Heights are from the bearing's lower face, upward, in mm.
- Purpose: links a robot arm's turntable to the servo that turns it, and helps clamp the bearing's inner ring.
- Bearing: bore 20, width 10; inner ring 23.8 outside, outer ring 24.2 inside.
- Servo, below: 25-tooth spline, 5.9 across, ending at +2.6. The case's collar tops out at −1.2. The servo must carry neither weight nor tilt.
- Turntable hub, above: its end face is at +8.5 inside the bore, and its shoulder rests on the inner ring at +10. Four M2.5 screws on a 14 circle and a 3 mm dowel, 7 from the axis between two screws, reach down to +2.5.
- Torque: 1 N m with the servo stalled.
- Quantity: 60 a year.

The spline decides the material. At 1 N m its teeth, 0.25 mm high and in full mesh for under 3 mm, bear about 20 MPa. That would wear a printed plastic spline, so the spindle is turned from 6061-T6 and the spline is broached.

The journal is 20.01 mm, a light press in the bearing. A flange 23 mm across and 0.8 mm thick catches the inner ring, misses the outer one, and stays 0.4 mm above the servo's collar.

The body is 9.0 mm long, so its top stops 0.3 mm short of the hub when the ring is a full 10 mm wide. The gap is there so that the screws pull flange and shoulder together on the ring, instead of the hub bottoming on the spindle. A gap of 0.1 mm would be too small: a normal-class ring may be 0.12 mm narrow, and the hub would then bottom 0.02 mm before the ring is clamped, even without any error in the hub. Of the 0.3 mm, 0.18 mm is left with the narrowest ring.

The spline has 0.03 mm of radial play and is free to slide, so it passes torque only. Four M2.5 threads are 7 mm deep. The 2.98 mm dowel hole grips the pin, which takes 1 / 0.007 = 143 N at stall.

CAD program (build123d, mm):

```python
"""Yaw spindle. The flange's underside lies on z = 0."""

import math
from types import SimpleNamespace
from build123d import *

PITCH = {2: 0.4, 2.5: 0.45, 3: 0.5, 4: 0.7}
LEAD_IN, SMALL_LEAD_IN = 0.5, 0.3
BIG_SPLINE = SimpleNamespace(d=5.9, teeth=25, screw=3)  # 25T servo spline
SPLINE_TOOTH = 0.25
SPLINE_PLAY = 0.03
HORN_PCD = 14
BASE_H = 53
BEARING_BORE = 20
BEARING_W = 10
JOURNAL_GRIP = 0.01
RETAINER_T = 1.6
BEARING_TOP = BASE_H - RETAINER_T
BEARING_Z = BEARING_TOP - BEARING_W
HUB_PILOT = 1.5
HUB_NIP = 0.3  # gap between hub and spindle, so that the screws clamp the inner ring between shoulder and flange, even a ring 0.12 narrow
HUB_END = BEARING_TOP - HUB_PILOT
FLANGE_D, FLANGE_T, SPINDLE_THREAD = 23, 0.8, 7  # the spindle is free to slide on the servo's spline, which carries torque only
SPINDLE_Z = BEARING_Z - FLANGE_T
SPINDLE_L = HUB_END - HUB_NIP - SPINDLE_Z
DOWEL_D = 3
DOWEL_GRIP = 0.02
DOWEL_AT = (0, -HORN_PCD / 2)
ON_FLOOR = (Align.CENTER, Align.CENTER, Align.MIN)


def circle_of(pcd, start=0):
    """Four points on a pitch circle."""
    return [(pcd / 2 * math.cos(math.radians(start + 90 * k)), pcd / 2 * math.sin(math.radians(start + 90 * k))) for k in range(4)]


def spline_points(spline, play=0):
    """Tips and roots of a servo spline."""
    radii = (spline.d / 2 + play, spline.d / 2 - SPLINE_TOOTH + play)
    return [(radii[k % 2] * math.cos(k * math.pi / spline.teeth), radii[k % 2] * math.sin(k * math.pi / spline.teeth)) for k in range(2 * spline.teeth)]


journal = (BEARING_BORE + JOURNAL_GRIP) / 2
with BuildPart() as spindle:
    with BuildSketch(Plane.XZ):
        Polygon((0, 0), (FLANGE_D / 2, 0), (FLANGE_D / 2, FLANGE_T), (journal, FLANGE_T), (journal, SPINDLE_L - LEAD_IN), (journal - LEAD_IN, SPINDLE_L), (0, SPINDLE_L), align=None)
    revolve(axis=Axis.Z)
    with BuildSketch():  # 25T servo spline
        Polygon(*spline_points(BIG_SPLINE, SPLINE_PLAY), align=None)
    extrude(amount=SPINDLE_L, mode=Mode.SUBTRACT)
    Cone(BIG_SPLINE.d / 2 + SMALL_LEAD_IN, BIG_SPLINE.d / 2 - SMALL_LEAD_IN, 2 * SMALL_LEAD_IN, align=ON_FLOOR, mode=Mode.SUBTRACT)
    with Locations(*[(*point, SPINDLE_L) for point in circle_of(HORN_PCD, 45)]):
        CounterBoreHole((2.5 - PITCH[2.5]) / 2, 2.5 / 2, SPINDLE_THREAD, SPINDLE_L)
    with Locations((*DOWEL_AT, SPINDLE_L)):
        Hole((DOWEL_D - DOWEL_GRIP) / 2, SPINDLE_L)

result = spindle.part
```
